An angle sensor sits in the open on top of each of a robot's four wheel units. It needs a cover against knocks, loose rings and fingers.

- The unit's top plate is flat and 5 mm thick. The origin is the cover's centre, with x toward the cable clip.
- Sensor: centred at x = -19.8, 20 mm along x, 36 mm along y, 9 mm high at its middle.
- Its leads leave toward +x, 6 mm above the plate, in a bundle up to 12 mm wide. They must come out without being pinched.
- Two M4 threads in the plate at y = -28 and +28.
- Room: 100 mm across and 25 mm high.
- Students want to see the sensor and its plugs without taking the cover off.
- Indoor use; 4 a year.

Four see-through covers a year means printing, in clear PETG, which bends before it cracks.

The sensor lies well off centre: its far corners are 35 mm from the middle. A round dome 84 mm across at the foot takes them in. It is 20 mm high with a 1.6 mm wall and curves in to a flat top 64 mm wide, so knocks slide off.

It prints with that flat top on the bed. The wall then leans out by 46 degrees at most, and no support is left inside to spoil the view. Two 9 mm pillars run the full height inside, so the M4 screws press on solid columns and can't crush the dome. An opening 18 mm wide and 9 mm high at the foot, on the clip's side, lets the leads run straight out.

CAD program (build123d, mm):

```python
"""Module cover."""

from build123d import *

CLEAR = {3: 3.4, 4: 4.5, 5: 5.5, 6: 6.6}
COVER_D = 84
COVER_H = 20
COVER_SCREW = 28
COVER_WALL = 1.6
UP = (Align.CENTER, Align.CENTER, Align.MIN)
DOWN = (Align.CENTER, Align.CENTER, Align.MAX)
CUT = Mode.SUBTRACT


def holes(points, d, depth=400, plane=Plane.XY):
    """Drills holes into the piece being built, from that plane down; without a depth, right through."""
    with Locations(plane):
        with Locations(*points):
            Cylinder(d / 2, depth, align=DOWN if depth < 400 else Align.CENTER, mode=CUT)


r, w = COVER_D / 2, COVER_WALL
with BuildPart() as cover:
    with BuildSketch(Plane.XZ):
        with BuildLine():
            Polyline((r - 10, COVER_H), (0, COVER_H), (0, COVER_H - w), (r - 10.7, COVER_H - w))
            RadiusArc((r - 10.7, COVER_H - w), (r - w, 0), 34 - w)
            Line((r - w, 0), (r, 0))
            RadiusArc((r, 0), (r - 10, COVER_H), -34)
        make_face()
    revolve(axis=Axis.Z)
    with Locations((0, -COVER_SCREW), (0, COVER_SCREW)):
        Cylinder(4.5, COVER_H - w / 2, align=UP)
    holes([(0, -COVER_SCREW), (0, COVER_SCREW)], CLEAR[4])
    with Locations((r, 0)):  # way out for the encoder's leads
        Box(16, 18, 18, mode=CUT)

result = cover.part
```
